This ring encloses the code disc of an optical motor encoder and holds its light source. Datum: base plate's top z = 0, on the shaft axis.

- Disc: 33 mm across, underside at z = 7, up to 4500 rpm.
- Circuit board: underside at z = 9.1, resting on three posts that must alone set its height. The posts stand 19 mm clear of the axis and centre the ring.
- Detector: over x = −13.5. The light source faces it: can 4.7 mm across, 4.2 mm high above a 5.4 mm flange, inserted from below. Its two leads, 2.54 mm apart, run out along the plate toward −x.
- Key on the plate at +x: 3.8 mm wide, 1 mm high.
- Hub: flange 18 mm across from z = 5.5. Its M3 set screw, at z = 3, is tightened from outside at 30° from x with a 1.5 mm hex key.
- Warm motor; 30,000 a year.

The detector needs the light in a fixed place, so ring and lamp holder are one moulding in PBT-GF30.

The ring is 37.6 mm outside, 0.2 mm clear of the posts, with a 1.4 mm wall at its foot. That leaves 1 mm round the disc. It is 8.9 mm high and stops 0.2 mm under the board, which therefore rests on its posts only.

The holder is 3 mm thick and starts at z = 2.2. The lamp's flange stops against its underside, so the lens ends at z = 6.4, 0.6 mm below the disc. The 4.8 mm hole leaves room for glue. The holder reaches in to 10 mm from the axis and clears the hub's flange by 1 mm.

Two notches, 4 mm wide and 1.2 mm high, sit opposite each other: one takes the key, the other the leads. A third, 2.8 mm wide at its foot and 4.4 mm high, admits the hex key and is taped over afterwards.

The part in FreeCAD (millimetres):

```python
"""Dust ring."""

import math
import FreeCAD as App
import Part
from FreeCAD import Vector

COVER_Z = 90  # underside of the base plate; this and ENCODER_BOARD_Z count from the motor's mounting face, the ring itself from the plate's top
DRAFT = 1
CORE_DRAFT = 3
BASE_T = 2
DUST_RING_OD, DUST_RING_WALL = 37.6, 1.4
DUST_RING_GAP = 0.2  # under the board, which rests on its posts alone
ACCESS_ANGLE, ACCESS_W, ACCESS_H = 30, 2.8, 4.4  # notch for the key of the hub's set screw
RING_KEY_W, RING_KEY_H = 4, 1.2
TRACK_R = 13.5  # light source and detector face each other here
HOLDER_D, HOLDER_Z, HOLDER_H = 7, 2.2, 3
LED_D = 4.7
LED_PLAY = 0.1  # for its glue
ENCODER_BOARD_Z = 101.1  # the detector lies 0.44 over the tracks


def slope(angle):
    return math.tan(math.radians(angle))


def figure(points):
    """A closed outline through points."""
    return Part.Face(Part.makePolygon(points + points[:1]))


def half_section(*corners):
    """The section (r, z) of a round piece."""
    return figure([Vector(r, 0, z) for r, z in corners])


POST_H = ENCODER_BOARD_Z - COVER_Z - BASE_T
DUST_RING_H = POST_H - DUST_RING_GAP


def access_notch():
    foot, head = ACCESS_W / 2, ACCESS_W / 2 - ACCESS_H * slope(CORE_DRAFT)
    corners = [(-foot, 0), (foot, 0), (head, ACCESS_H), (-head, ACCESS_H)]
    across = figure([Vector(TRACK_R, y, z) for y, z in corners])
    notch = across.extrude(Vector(DUST_RING_OD / 2 + 2 - TRACK_R, 0, 0))
    return notch.rotated(Vector(0, 0, 0), Vector(0, 0, 1), ACCESS_ANGLE)


def light_holder():
    r, back = HOLDER_D / 2, -(inner + 0.5)
    front = Part.Arc(
        Vector(-TRACK_R, -r, HOLDER_Z),
        Vector(-TRACK_R + r, 0, HOLDER_Z),
        Vector(-TRACK_R, r, HOLDER_Z),
    ).toShape()
    sides = Part.makePolygon([
        Vector(-TRACK_R, r, HOLDER_Z),
        Vector(back, r, HOLDER_Z),
        Vector(back, -r, HOLDER_Z),
        Vector(-TRACK_R, -r, HOLDER_Z),
    ])
    holder = Part.Face(Part.Wire([front] + sides.Edges)).extrude(Vector(0, 0, HOLDER_H))
    return holder.cut(Part.makeCylinder((LED_D + LED_PLAY) / 2, HOLDER_H + 2, Vector(-TRACK_R, 0, HOLDER_Z - 1)))


outer, inner, lean = DUST_RING_OD / 2, DUST_RING_OD / 2 - DUST_RING_WALL, DUST_RING_H * slope(DRAFT)
ring = half_section(
    (inner, 0), (outer, 0), (outer - lean, DUST_RING_H), (inner + lean, DUST_RING_H), (inner, HOLDER_Z)
).revolve(Vector(0, 0, 0), Vector(0, 0, 1), 360)
ring = ring.fuse(light_holder()).removeSplitter()  # holder for the light source
ring = ring.cut(Part.makeBox(
    2 * DUST_RING_OD, RING_KEY_W, RING_KEY_H, Vector(-DUST_RING_OD, -RING_KEY_W / 2, 0)
))  # notches for the key and the light's leads
ring = ring.cut(access_notch())

result = ring.removeSplitter()
Part.show(result)
```
